A small felt gear wheel oils the vertical rack of a loading gantry, and needs a holder under the bracket's 14 mm base plate. The wheel turns on a bought axle with an M10 x 1 stud, 14 mm long, whose horizontal axis lies 25 mm below the base's underside; oil enters at the stud's free end, which must stay open. The rack passes 7 mm behind the plane against which the axle's collar seats. When the felt is worn, a fitter must be able to take holder and wheel off from below. The load is only the felt's drag, and 120 are made a year.

Service from below settles the layout: two screws run upward through the whole height of a block and into the base. With those out, holder, axle and felt come away together.

The block is sawn from bright S235 flat, 45 mm wide, 35 high and 14 thick. The thickness equals the stud's length, so the stud's end lies flush with the front and takes the oil fitting. The M10 x 1 hole goes right through, 25 mm below the top face, and leaves 5 mm of steel under it.

The two 6.6 mm screw holes stand 28 mm apart. That leaves 14 - 5 - 3.3 = 5.7 mm between each of them and the axle's thread, and 3.7 mm to the front and back faces. A 45 mm M6 screw then reaches 10 mm into the base. The back is plain, so nothing stands toward the rack.

The model, in FreeCAD:

```python
"""Z felt holder, drawn lying on its back: y points up, with the base's underside at y = 17.5, and the axle's collar seats on z = 0.
So BACK is upward on the machine, and DOWN is toward the rack."""

import FreeCAD as App
import Part
from FreeCAD import Vector

DOWN = Vector(0, 0, -1)
BACK = Vector(0, 1, 0)
CLEARANCE = {5: 5.5, 6: 6.6, 8: 9, 10: 11}  # ISO 273 medium
Z_FELT_DROP, Z_HOLDER_SIZE, Z_HOLDER_SCREWS = 25, (45, 35, 14), 28  # the Z felt hangs under the base on its holder
FELT_AXLE = 10

width, height, thickness = Z_HOLDER_SIZE

block = Part.makeBox(width, height, thickness, Vector(-width / 2, -height / 2, 0))

screws = [Part.makeCylinder(CLEARANCE[6] / 2, height, Vector(x, -height / 2, thickness / 2), BACK)
          for x in (-Z_HOLDER_SCREWS / 2, Z_HOLDER_SCREWS / 2)]
# tapped M10 x 1
axle = Part.makeCylinder(FELT_AXLE / 2, thickness, Vector(0, height / 2 - Z_FELT_DROP, thickness), DOWN)

result = block.cut(screws + [axle])
Part.show(result)
```
